Four of these go into every patrol robot, 240 a year. Each one joins the frame to the bumper's bracket below it and takes the bumper's push.

Take the datum at the middle of its upper end, z up. That end is welded to the flat underside of a steel cross tube, 30 mm wide. The lower end is welded onto a flat 3 mm steel plate whose top is at z = −217. The plate ends 21 mm from the hanger's axis toward the robot's middle, and 25 mm from it toward the robot's side.

If the robot drives against a wall, 511 N acts fore and aft at z = −230. The bumper reaches 308 mm to each side of the robot's middle, and its two hangers stand 100 mm to each side. A push at its tip therefore puts up to 511 N × 408 / 200 = 1,042 N on the nearer hanger. It is wet and salty down there.

The push bends the hanger most at its top: 1,042 N × 230 mm = 240 N m. A 30 × 30 × 2 mm square tube with rounded corners has a section modulus of about 1,865 mm³, so it sees some 129 MPa. S235 yields at 1.8 times that, and also welds readily to both neighbours.

Thirty millimetres matches the cross tube above and leaves 6 and 10 mm of plate for the weld below. The tube is sawn square to 217 mm, with nothing to machine at its ends.

Welding closes both ends, so hot air needs a way out. A 4 mm vent goes through one wall at half height. It is in a side wall, on the neutral line of fore-and-aft bending, where it costs no strength. Powder coating follows with the welded frame. The coat doesn't reach the inside, though, and a vent left open would let in salty spray that can't drain from the lower half, so the tube would rust from within. Once the frame is coated and has cooled, the vent is therefore closed with polyurethane sealant.

The model, in build123d:

```python
"""Hanger. The origin is the middle of its lower end, z up, so the brief's datum lies at z = 217; x points across the robot."""

from build123d import *

UP = (0, 0, 1)
RIGHT = (1, 0, 0)
LEFT = (-1, 0, 0)
FORE = (0, 1, 0)
TUBE = 30
TUBE_WALL = 2
DECK_Z, DECK_T = 416, 4
FRAME_TOP = DECK_Z - DECK_T
FRAME_LOW = FRAME_TOP - TUBE
RIVET_NUT_D = 9
VENT_D = 4
END_LOW = 165
FROM_BASE = (Align.CENTER, Align.CENTER, Align.MIN)


def spot(point=(0, 0, 0), way=UP, x=None):
    """A place whose z points that way."""
    return Location(Plane(point, x or (FORE if abs(way[0]) > 0.9 else RIGHT), way))


def boss(points, way, d, length, mode=Mode.ADD):
    with Locations(*(spot(p, way) for p in points)):
        Cylinder(d / 2, length, align=FROM_BASE, mode=mode)


def drill(points, way, d, depth):
    boss(points, way, d, depth, Mode.SUBTRACT)


def square_tube(length, size=TUBE, wall=TUBE_WALL):
    with BuildSketch() as section:
        RectangleRounded(size, size, wall + 1)
        RectangleRounded(size - 2 * wall, size - 2 * wall, 1, mode=Mode.SUBTRACT)
    extrude(section.sketch, length)


length = FRAME_LOW - END_LOW
nuts = ()
vent = True  # closed with polyurethane sealant once the frame is coated

with BuildPart() as tube:
    square_tube(length)
    if nuts:
        drill([(TUBE / 2, 0, z) for z in nuts], LEFT, RIVET_NUT_D, TUBE_WALL)
    if vent:
        drill([(TUBE / 2, 0, length / 2)], LEFT, VENT_D, TUBE_WALL)

result = tube.part
```
